Design the lowest cross member of a lift truck's fixed mast stage. It joins the two outer rails and passes the mast's weight to the chassis.

Datum: x 0 at the rails' middle, forward positive; y 0 at the truck's middle; z from the floor. The rails' backs lie at y ±575, from x -95 to 95. A pivot with a 40 mm spigot and an 80 mm root sits on each side at x 40, z 220, and carries up to 40 kN. Each lift ram presses 40 kN onto a foot plate at z 180 to 200, which needs flat backing at y ±575 from x -225 to the rail.

The moving stage reaches back to x -256, and to -261 where |y| exceeds 445. A hose tee (two M6, 56 apart, y 0) and a height encoder (two M6, 110 apart, y 250, 46 deep) face forward at z 265. Stay ahead of x -360, inside y ±670 and above the legs at z 145. We build 120 a year.

One plate wrapped round the back of both rails does the whole job, so there are no corner joints to weld where the rams press. It is S355, 25 mm thick, cut, bent twice, drilled and tapped, then painted after welding.

The inside width is 1,150, to lie on the rails' backs. The back's inner face stands at x -310. The encoder is 46 deep and ends at -264, which leaves 8 mm to the moving stage's crosspieces.

The bends have an inner radius of 65, so the sides are flat from x -245 forward. The ram feet, which start at -225, therefore lie on flat plate.

The band runs from z 170 to 360. That is 25 above the legs, and the pivot's 80 mm root, from z 180 to 260, lands fully on it. A 40.5 mm hole in each side centres the pivot's spigot. Four M6 threads in the back take tee and encoder.

The model, in build123d:

```python
"""Bottom tie."""

from math import radians, sin, tan
from build123d import *

UP = (0, 0, 1)
FORE = (1, 0, 0)
LEFT = (0, 1, 0)
SIDES = (-1, 1)
HALF = 725
RAIL = (180, 60, 20)
RAIL_Y = 570
RAIL_FRONT = RAIL[0] / 2
OUTER_Y = RAIL_Y + 5
TIE_X, LOW_TIE_T, TIE_R, TIE_END = -335, 25, 65, RAIL_FRONT - 10
BOTTOM_TIE = (170, 360)
TRUNNION_AT = (40, 220)
TRUNNION_ROOT = 80
ENCODER_Y = 250
ENCODER_SCREWS = 110
TEE_SCREWS = 56


def at(point, z=UP, x=None):
    """A place: its origin, and the ways that the piece's z and x point."""
    return Location(Plane(point, x_dir=x or (LEFT if abs(Vector(z).X) > 0.999 else Vector(FORE) - Vector(z).normalized() * Vector(z).normalized().X), z_dir=z))


def outline(*corners):
    """A face through corners (x, y); a third number rounds that corner."""
    if sum(a[0] * b[1] - a[1] * b[0] for a, b in zip(corners, corners[1:] + corners[:1])) < 0:
        corners = corners[::-1]
    points, runs = [Vector(c[0], c[1]) for c in corners], []
    for k, (corner, p) in enumerate(zip(corners, points)):
        a, b = (points[k - 1] - p).normalized(), (points[(k + 1) % len(points)] - p).normalized()
        r, half = corner[2] if len(corner) > 2 else 0, radians(a.get_angle(b)) / 2
        runs.append((p + a * (r / tan(half)), p + (a + b).normalized() * (r / sin(half) - r), p + b * (r / tan(half))) if r else (p,))
    edges = []
    for run, following in zip(runs, runs[1:] + runs[:1]):
        edges += [Edge.make_three_point_arc(*run)] if len(run) > 1 else []
        edges += [Edge.make_line(run[-1], following[0])] if (following[0] - run[-1]).length > 1e-6 else []
    return Face(Wire(edges))


def strip(t, r, *points):
    """The section of a bent sheet. The points lie on its outside; it turns left, with the inner radius r."""
    ways = [(Vector(b) - Vector(a)).normalized() for a, b in zip(points, points[1:])]
    outer, inner = [], []
    for k, p in enumerate(points):
        a, b = (Vector(-w.Y, w.X) for w in (ways[max(k - 1, 0)], ways[min(k, len(ways) - 1)]))
        q, bent = Vector(p) + (a + b) * (t / (1 + a.dot(b))), 0 < k < len(ways)
        outer.append((*p, (r + t) * bent))
        inner.append((q.X, q.Y, r * bent))
    return outline(*outer, *inner[::-1])


def boss(d, length, way, *points, mode=Mode.ADD):
    """Cylinders in the open part that start at the points."""
    with Locations(*[at(p, way) for p in points]):
        Cylinder(d / 2, length, align=(Align.CENTER, Align.CENTER, Align.MIN), mode=mode)


def drill(d, depth, way, *points):
    """Through holes, tapped or plain, and flat counterbores."""
    boss(d, depth, way, *points, mode=Mode.SUBTRACT)


def bent_tie(heights):
    """A cross tie that wraps round the back of the outer stage."""
    y = OUTER_Y + LOW_TIE_T
    with BuildPart() as part:
        extrude(Pos(0, 0, heights[0]) * strip(LOW_TIE_T, TIE_R, (TIE_END, y), (TIE_X, y), (TIE_X, -y), (TIE_END, -y)), heights[1] - heights[0])
    return part.part


with BuildPart() as part:
    add(bent_tie(BOTTOM_TIE))
    drill(TRUNNION_ROOT / 2 + 0.5, 2 * HALF, LEFT, (TRUNNION_AT[0], -HALF, TRUNNION_AT[1]))
    drill(6, LOW_TIE_T, FORE, *[(TIE_X, y + s * pitch / 2, sum(BOTTOM_TIE) / 2) for y, pitch in ((0, TEE_SCREWS), (ENCODER_Y, ENCODER_SCREWS)) for s in SIDES])

result = part.part
```
